The mower's driven wheels each need an axle between gearbox and wheel hub: 100,000 a year. Lengths run outward from the gearbox's mounting face.

The gearbox shaft is 10 mm across, ends at 14.5 and has a 4 mm cross hole at 9; its housing comes up to 2. Two 6001 bearings (12 mm bore) sit at 17 to 25 and 31 to 39 with a loose spacer between. Then follow a seal sleeve to 53 and the wheel hub to 64.5, both with 12 mm bores. The hub takes a 4 mm cross pin at 55.5. An M8 lock nut on a 1.6 mm washer, 9.2 high, must clamp this whole stack. Up to 17 the room around is 24 mm in diameter.

Torque is 4.5 N m, with peaks of 9. The wheel carries 46 N at 53.5, and 28 N sideways at a radius of 120. Wet grass and fertiliser reach the outer end.

Everything here is round and coaxial, so the axle is turned from bar and cross-drilled twice. Stainless 303 stands the wet outer end and cuts freely.

The inner end is a 17 mm collar from 3 to 17, bored 10.04 mm for the gearbox shaft. It leaves walls of 3.5 mm round the cross pin, and its outer face is the shoulder that the nut clamps against. At the 9 N m peak, that pin carries 9 / 0.010 = 900 N per shear plane.

The bearing seats are 12 mm. From there outward the axle is 0.04 mm thinner, so bearings, sleeve and hub slide on easily. The M8 end starts at 63.5, 1 mm inside the hub, so that the nut presses on the hub and not on a step. The axle ends at 77.5, 2.2 mm past the nut.

Bending at the outer bearing is 46 x 18.5 + 28 x 120 = 4.2 N m. Even at the outer pin hole that would be only about 57 MPa.

CAD program (CadQuery, mm):

```python
"""Axle."""

import cadquery as cq

HUB_Z = (53, 64.5)
AXLE_D = 12
AXLE_BEARINGS = (17, 31)
AXLE_END = 77.5
AXLE_THREAD_Z = 63.5
COUPLING, COUPLING_PIN_Z, MOTOR_SHAFT_D = (17, 3, 15), 9, 10  # the axle's socket: diameter, mouth, floor
AXLE_BEARING = (12, 28, 8)
AXLE_PLAY = 0.04


def cross_hole(d, z, length=60):
    return cq.Workplane("YZ").center(0, z).circle(d / 2).extrude(length / 2, both=True)


WHEEL_PIN_Z = HUB_Z[0] + 2.5
SLEEVE_Z = AXLE_BEARINGS[1] + AXLE_BEARING[2]


def axle_profile():
    """Its outside (r, z), from the coupling to the threaded end."""
    collar, start, _ = COUPLING
    r, slim = AXLE_D / 2, (AXLE_D - AXLE_PLAY) / 2
    return [
        (collar / 2 - 0.5, start),
        (collar / 2, start + 0.5),
        (collar / 2, AXLE_BEARINGS[0]),
        (r, AXLE_BEARINGS[0]),
        (r, SLEEVE_Z - 1),
        (slim, SLEEVE_Z),
        (slim, AXLE_THREAD_Z - 0.7),
        (slim - 0.4, AXLE_THREAD_Z),
        (4, AXLE_THREAD_Z),
        (4, AXLE_END - 0.6),
        (3.4, AXLE_END),
    ]


_, start, floor = COUPLING
socket_r = MOTOR_SHAFT_D / 2 + 0.02
axle = (
    cq.Workplane("XZ")
    .polyline([(0, floor), (socket_r, floor), (socket_r, start), *axle_profile(), (0, AXLE_END)])
    .close()
    .revolve(360, (0, 0, 0), (0, 1, 0))
    .cut(cross_hole(4, COUPLING_PIN_Z))
    .cut(cross_hole(4, WHEEL_PIN_Z))
)

result = axle
```
